An operator turns a vacuum-cup frame by hand and locks it with a spring pin. Design the piece on the frame's hub that the pin drops into.

- Lock every 45 degrees, all the way round.
- Hub: steel, 80 mm outside. The piece sits at the hub's back face and is fixed to it for good.
- Pin: 10 mm, pointing at the hub's axis, 4 mm ahead of the back face. Its tip is 72.5 mm from the axis when locked and 80.5 when pulled.
- The frame's crossbar starts 29 mm ahead of the back face.
- Torque: 172 N m, from a 350 kg pane gripped 50 mm off centre.
- Rotational play under half a degree.
- Rain and dust; 150 a year.

Eight locking places on a flat part suit a laser-cut disc. It is 8 mm S355, which puts its mid-plane on the pin's axis. It is welded to the hub through an 80.3 mm bore and zinc plated with it.

The disc is 160 mm across, so a pulled pin clears its rim by 0.5 mm. Eight open notches, 10 mm deep, let the pin in by 7.5 mm and leave 2.5 below its tip for dirt. They are 10.3 wide. That 0.3 mm at a radius of 76 is about 0.2 degrees of play.

The torque puts 2.3 kN on the pin. Between two notches 45 mm of disc remains at the root, so the steel there hardly notices. The weak point is the contact: a round pin meets the notch's flat side along a line and will press a small flat into it. The play will grow somewhat with use.

The model, in CadQuery:

```python
"""Index disc."""

import cadquery as cq

LUG = 8
HUB_OD = 80
DISC_D = 160
NOTCHES = 8
PLUNGER_PIN = 10

notch = cq.Workplane("XY").rect(20, PLUNGER_PIN + 0.3).extrude(LUG).edges("|Z").fillet(1)
notches = (
    cq.Workplane("XY")
    .polarArray(DISC_D / 2, 0, 360, NOTCHES)
    .eachpoint(lambda loc: notch.val().moved(loc), True)
)

result = (
    cq.Workplane("XY")
    .circle(DISC_D / 2)
    .circle((HUB_OD + 0.3) / 2)
    .extrude(LUG)
    .cut(notches.combine())
)
```
